Inside the metal forearm of a demonstration hand, one part must hold the battery and a radio board and present the switch and charging socket. Datum: the base plate's top face and the tube's axis; y points to the service side.

- Tube: 50 mm bore, 55 mm outside, with a notch 24 mm wide and 64 mm high (5 mm upper corners) on the +y side. It is lowered on last.
- Below: a plug 49.7 mm across, top at 12 mm, with M2 threads at (16, 8.5), (-16, 8.5) and (0, -14).
- Board: 38 x 34 x 1.6 mm, holes over those threads, fitted before the battery. Tall parts need 25 mm above it.
- Battery: 37 x 19 mm with round ends, 67 mm high, 98 g. Its top must stay below 120 mm.
- Rocker switch: cut-out 19.2 x 12.9 mm, flange 21 x 15 mm, standing 5.1 mm high. Socket: M8 thread, 10 mm flange.
- Radio must pass through the notch.
- 300 a year.

Floor, service panel, rear post and battery cup are one piece of sintered PA12. The nylon panel lets the radio out of the metal tube, and at 300 a year this shape, with openings from several sides, doesn't repay a mould.

The 2 mm floor lies on the plug. Three 4 mm posts lift the board, and the same M2 screws clamp board and carrier. The cup's underside is at 50 mm, 30 mm above the board. It is 1.5 mm thick round the battery, with 0.3 mm play, and grips the lowest 24 mm. The battery's top is then at 119 mm. A 7 mm hole in the cup's floor lets the driver reach the rear screw.

Outside, the panel follows the tube's curve with 0.3 mm play in the notch. A flat recess at y = 22.4 mm brings the rocker's highest edge to 27.5 mm, level with the tube. The panel is 2 mm thick there for the switch's clips and the socket's nut.

Without ribs, the panel is too weakly held against a push. Only the 2 mm floor carries it, over 9 mm from the front posts and on average 37 mm wide (I = 37 x 2³ / 12 = 25 mm⁴, E = 1650 MPa). A finger's 10 N on the switch, 37 mm above the floor, tilts it by 370 x 9 / (1650 x 25) = 0.08 rad. That is 3 mm at the switch, whose terminals end only 2 mm from the cup. So two ribs, each 2 mm thick and 5 mm high, tie the panel's inner face to the cup on both sides of the switch. The one at x = 9.5 mm stands from 56 to 61 mm above the datum, over the switch's wires. The one at x = -9.5 mm stands from 50 to 55 mm, under the cable that comes down from the hand. The push goes through the cup to the rear post, which leans on the tube after 0.4 mm, and the terminals move with the cup.

The model, in FreeCAD:

```python
"""Battery carrier. Floor, service panel, rear post and battery cup in one piece; the panel is the radio's window"""

import FreeCAD as App
import Part
from FreeCAD import Vector

TUBE_D = 55
TUBE_BORE = 50
PLUG_H = 12
PANEL_W, PANEL_H, PANEL_R, PANEL_FACE, PANEL_T = 24, 64, 5, 22.4, 2  # service panel in the tube's foot
SWITCH_Z, SOCKET_Z = 50, 31  # above the base plate
PANEL_RIBS, RIB_T, RIB_H = [(9.5, 56), (-9.5, 50)], 2, 5  # x and underside: one over the switch's wires, one under the hand's cable
CARRIER_FLOOR, CARRIER_POST = 2, 4
PACK_W = 37
PACK_T = 19
PACK_Z = 52
CUP_H = 24
PACK_Y = -8
RECEIVER_L = 34
RECEIVER_HOLES = [(-16, 8.5), (16, 8.5), (0, -14)]
RECEIVER_Z = PLUG_H + CARRIER_FLOOR + CARRIER_POST
POST_D = 5.6


def block(x, y, z):
    """A box between two values along each axis; a single value is a width about zero."""
    spans = [sorted(s) if isinstance(s, tuple) else (-s / 2, s / 2) for s in (x, y, z)]
    return Part.makeBox(*(b - a for a, b in spans), Vector(*(a for a, _ in spans)))


def slot(width, depth, z, height):
    """An upright solid with round ends, about the pack's axis."""
    x, r = (width - depth) / 2, depth / 2
    a, b = Vector(-x, PACK_Y - r, z), Vector(x, PACK_Y - r, z)
    c, d = Vector(x, PACK_Y + r, z), Vector(-x, PACK_Y + r, z)
    wire = Part.Wire([
        Part.LineSegment(a, b).toShape(),
        Part.Arc(b, Vector(x + r, PACK_Y, z), c).toShape(),
        Part.LineSegment(c, d).toShape(),
        Part.Arc(d, Vector(-x - r, PACK_Y, z), a).toShape(),
    ])
    return Part.Face(wire).extrude(Vector(0, 0, height))


def panel_window(play=0.0):
    """The notch in the tube's foot, as a solid that reaches out through the wall."""
    half, r = PANEL_W / 2 - play, PANEL_R - play
    top = PANEL_H - play
    window = block(2 * half, (0, TUBE_D), (-1, top))
    corners = [e for e in window.Edges
               if e.CenterOfMass.z > top - 0.01 and abs(e.CenterOfMass.x) > half - 0.01]
    return window.makeFillet(r, corners)


inside, floor = TUBE_BORE / 2 - 0.4, PLUG_H + CARRIER_FLOOR

panel = Part.makeCylinder(TUBE_D / 2, PANEL_H).common(panel_window(0.3))
panel = panel.cut(block(TUBE_D, (0, PANEL_FACE - PANEL_T), (floor, PANEL_H)))
panel = panel.cut(Part.makeCylinder(TUBE_BORE / 2 + 0.2, PLUG_H))
panel = panel.cut(Part.makeCylinder(TUBE_D, 0.4))

parts = [Part.makeCylinder(inside, CARRIER_FLOOR, Vector(0, 0, PLUG_H))]
for x, y in RECEIVER_HOLES:
    parts.append(Part.makeCylinder(POST_D / 2, CARRIER_POST, Vector(x, y, floor)))

rear_post = Part.makeCylinder(inside, PACK_Z + CUP_H - floor, Vector(0, 0, floor))
parts.append(rear_post.common(block(PANEL_W, (-TUBE_D, -RECEIVER_L / 2 - 1), (floor, PACK_Z + CUP_H))))

parts.append(slot(PACK_W + 3.6, PACK_T + 3.6, PACK_Z - CARRIER_FLOOR, CUP_H + CARRIER_FLOOR))
for x, z in PANEL_RIBS:  # they tie the panel to the cup against a push on the switch
    parts.append(block((x - RIB_T / 2, x + RIB_T / 2), (0, PANEL_FACE - PANEL_T), (z, z + RIB_H)))
carrier = panel.multiFuse(parts).removeSplitter()

carrier = carrier.cut(slot(PACK_W + 0.6, PACK_T + 0.6, PACK_Z, CUP_H))
carrier = carrier.cut(Part.makeCylinder(7 / 2, CARRIER_FLOOR, Vector(*RECEIVER_HOLES[2], PACK_Z), Vector(0, 0, -1)))  # the driver's way to the rear screw
for x, y in RECEIVER_HOLES:
    carrier = carrier.cut(Part.makeCylinder(2.4 / 2, CARRIER_FLOOR + CARRIER_POST, Vector(x, y, RECEIVER_Z), Vector(0, 0, -1)))

recess_z, recess_h = (SWITCH_Z + SOCKET_Z + 5) / 2, SWITCH_Z - SOCKET_Z + 19
recess = block(17, (PANEL_FACE, TUBE_D), (recess_z - recess_h / 2, recess_z + recess_h / 2))
corners = [e for e in recess.Edges if abs(e.CenterOfMass.y - (PANEL_FACE + TUBE_D) / 2) < 0.01]
carrier = carrier.cut(recess.makeFillet(1, corners))

carrier = carrier.cut(block(12.9, (PANEL_FACE - PANEL_T, PANEL_FACE), (SWITCH_Z - 19.2 / 2, SWITCH_Z + 19.2 / 2)))  # panel cut-out of a 21 x 15 rocker switch
carrier = carrier.cut(Part.makeCylinder(8.3 / 2, PANEL_T, Vector(0, PANEL_FACE, SOCKET_Z), Vector(0, -1, 0)))

result = carrier.removeSplitter()
Part.show(result)
```
